Motors leave the factory with an open signal connector, which must stay clean until the customer plugs in a cable. A cover is needed that goes on and comes off by hand, without tools and without turning.

The connector, measured back from its front end:
- M23 x 1 external thread, 23 mm over the crests, to 19 mm; behind it the body is 22 mm in diameter.
- Four screw heads begin at 20.9 mm. They reach inward to 11.5 mm from the connector's axis.

The cover must not fall off in transit or damage the thread, and it must keep out dust and splashes in storage. It sees no load beyond handling. It is thrown away or kept for later; 3,000 are needed a year.

A soft push-on cup does this without thread or catch. I mould it in LDPE, which stretches over the crests and doesn't mark them.

The inside is 23.1 mm at the lid and widens by 0.7° a side toward the mouth, so the cup clears the thread and leaves its core. Only a shallow bead grips. It lies 18 mm from the lid, on the last of the thread, and is about 0.5 mm smaller than the crests once its tip is rounded. Coming off the mould's core, the bead stretches by about 4.5%, which LDPE allows, so no collapsing core is needed.

The bead needs that much to hold on every connector. A thread to the usual 6g tolerance may measure only 22.79 mm over the crests, and a bead just 0.15 mm under the full 23 mm would be 22.85 mm and sit loose on it. This one is 22.5 mm, give or take 0.2 mm from moulding. Even at 22.7 mm it is 0.09 mm smaller than the smallest thread.

The cup is 20 mm deep. It covers the whole thread and stops 0.9 mm short of the screw heads, which would otherwise hold it off. The wall thins from 1.2 mm at the lid to 0.75 mm at the mouth, where it has to give. A 26.5 mm brim at the lid stands out 0.5 mm for a fingernail.

CAD program (FreeCAD, mm):

```python
"""Signal dust cap."""

import FreeCAD as App
import Part
from FreeCAD import Vector
from math import radians, sin, tan

BEAD_AT, BEAD_W, DUST_CAP_PLAY = 2, 2.4, 0.1
SOCKET_THREAD = 23
SIGNAL_CAP = dict(bore=SOCKET_THREAD, depth=20, wall=0.9, brim=26.5, grip=0.8, bead_at=BEAD_AT)  # grips the smallest 6g thread too


def lean(depth, angle):
    return depth * tan(radians(angle))


def half_section(corners):
    """A section to revolve about z, through corners (r, z) or (r, z, radius)."""
    points = [Vector(c[0], 0, c[1]) for c in corners]
    ends, arcs = [], []
    for i, (corner, point) in enumerate(zip(corners, points)):
        if len(corner) == 2:
            ends.append((point, point))
            arcs.append(None)
            continue
        radius = corner[2]
        back = (points[i - 1] - point).normalize()
        ahead = (points[(i + 1) % len(points)] - point).normalize()
        half = back.getAngle(ahead) / 2
        start = point + back * (radius / tan(half))
        end = point + ahead * (radius / tan(half))
        middle = point + (back + ahead).normalize() * (radius / sin(half) - radius)
        ends.append((start, end))
        arcs.append(Part.Arc(start, middle, end).toShape())

    edges = []
    for i, arc in enumerate(arcs):
        edges.append(Part.LineSegment(ends[i - 1][1], ends[i][0]).toShape())
        if arc:
            edges.append(arc)
    return Part.Face(Part.Wire(edges))


def dust_cap(bore, depth, wall, brim, grip, bead_at):
    """A cup that clears a thread, and grips its crests by a shallow bead near the mouth; z = 0 is the inside of its lid."""
    def inside(z):
        return (bore + DUST_CAP_PLAY) / 2 + lean(-z, 0.7), z

    mouth, bead = inside(-depth)[0], bead_at - depth
    section = half_section([(0, 0), (*inside(0), 0.4), inside(bead + BEAD_W / 2), ((bore - grip) / 2, bead, 1), inside(bead - BEAD_W / 2),
                            inside(-depth), (mouth + wall - 0.15, -depth), (mouth + wall + 0.05, 0), (brim / 2, 0), (brim / 2 - 0.03, wall, 0.4), (0, wall)])
    return section.revolve(Vector(0, 0, 0), Vector(0, 0, 1), 360)


result = dust_cap(**SIGNAL_CAP)
Part.show(result)
```
